This wall hangs a battery cage on the outside of a drone's frame. With y along the wall from its middle and z up from the cage floor's underside, M6 bolts fix it to two upright 30 mm tubes at y = ±222, z = 35 and 200; on its other face it is welded to an aluminium floor and two end walls 626 mm apart inside, and at its top edge the pack behind it starts 12.5 mm from the tubes' side of the wall. The pack's leads, two of 11 mm at y = ±10 and one of 4 mm at y = -26, pass through the wall at about z = 30. The 12.5 kg pack has its centre 95 mm out from the tubes, so it pulls at the upper bolts with 123 x 95 / 165 = 71 N in all at rest, and with three and a half times that at full thrust and an empty tank; the cage is rained on and hosed down, and 300 walls are needed a year.

Loads are small, so weight and stiffness decide. I use 2 mm 5052-H32 sheet, cut by laser, because it bends and also welds to the aluminium floor.

Between the uprights the top edge has nothing behind it, so it is bent over into a 12 mm flange toward the pack, 0.5 mm short of it. The flange is 625 mm long and so fits between the end walls. With it the edge works as a beam from the uprights to the ends.

The wall is 630 mm long and 215 mm high. Three bays of 122 x 177 mm are opened up round cross braces of 17 mm bars, and a plain window 56 mm wide is cut near each end. The leads pass through the lowest opening of the middle bay, some 5 mm above its cut edge, which gets a push-on rubber edging so that they can't chafe. The strips between bays and end windows stay 37 mm wide, because the uprights lie there and the 6.6 mm bolt holes need metal round them.

The model, in CadQuery:

```python
"""Cage side, drawn lying flat: x runs along the wall (y in the brief), y up from the floor's underside (z in the brief).
Its face toward the upright tubes is at z = 0, and the flange points to +z, toward the pack."""

import math
import cadquery as cq

CLEAR = {3: 3.4, 4: 4.5, 5: 5.5, 6: 6.6}
SPACER_R = (313.5, 175)
HANGER_Y = SPACER_R[0] * math.sqrt(0.5)
FRONT_CROSS_Z = -370
CAGE_BOLT_Z = -535
CAGE, CAGE_T, CAGE_Z, CAGE_RIM, CAGE_BAR, CAGE_BAY = (182, 630, 215), 2, -570, 19, 17, (122, 142)      # the last pair: a bay's width and the bays' pitch
CAGE_FLANGE = 12


def braced_bay(width, height):
    """The four openings round a cross brace."""
    bay = cq.Sketch().rect(width, height)
    for s in (1, -1):
        bay = bay.rect(2 * (width + height), CAGE_BAR, angle=s * math.degrees(math.atan2(height, width)), mode="s")
    return bay.reset().vertices().fillet(2).reset()


CAGE_BOLTS = [(s * HANGER_Y, z - CAGE_Z) for s in (1, -1) for z in (FRONT_CROSS_Z, CAGE_BOLT_Z)]

FLANGE_L = CAGE[1] - 2 * CAGE_T - 1

t, h = CAGE_T, CAGE[2]
window = cq.Sketch().rect(56, h - 2 * CAGE_RIM).vertices().fillet(8).reset()

side = (
    cq.Workplane("XY")
    .box(CAGE[1], h - 2 * t, t, centered=(True, False, False))
    .edges("|Z and <Y").fillet(2 * t)
    .pushPoints(CAGE_BOLTS).circle(CLEAR[6] / 2).cutBlind(t)
    .center(0, h / 2)
    .rarray(CAGE_BAY[1], 1, 3, 1)
    .placeSketch(braced_bay(CAGE_BAY[0], h - 2 * CAGE_RIM)).cutBlind(t)
    .rarray(CAGE[1] - 2 * CAGE_RIM - 56, 1, 2, 1)
    .placeSketch(window).cutBlind(t)
)

flange = (
    cq.Workplane("YZ")
    .polyline([(h - 3 * t, 0), (h, 0), (h, CAGE_FLANGE), (h - t, CAGE_FLANGE), (h - t, t), (h - 3 * t, t)])
    .close()
    .extrude(FLANGE_L / 2, both=True)
    .edges(cq.selectors.NearestToPointSelector((0, h - t, t))).fillet(t)
    .edges(cq.selectors.NearestToPointSelector((0, h, 0))).fillet(2 * t)
)

result = side.union(flange)
```
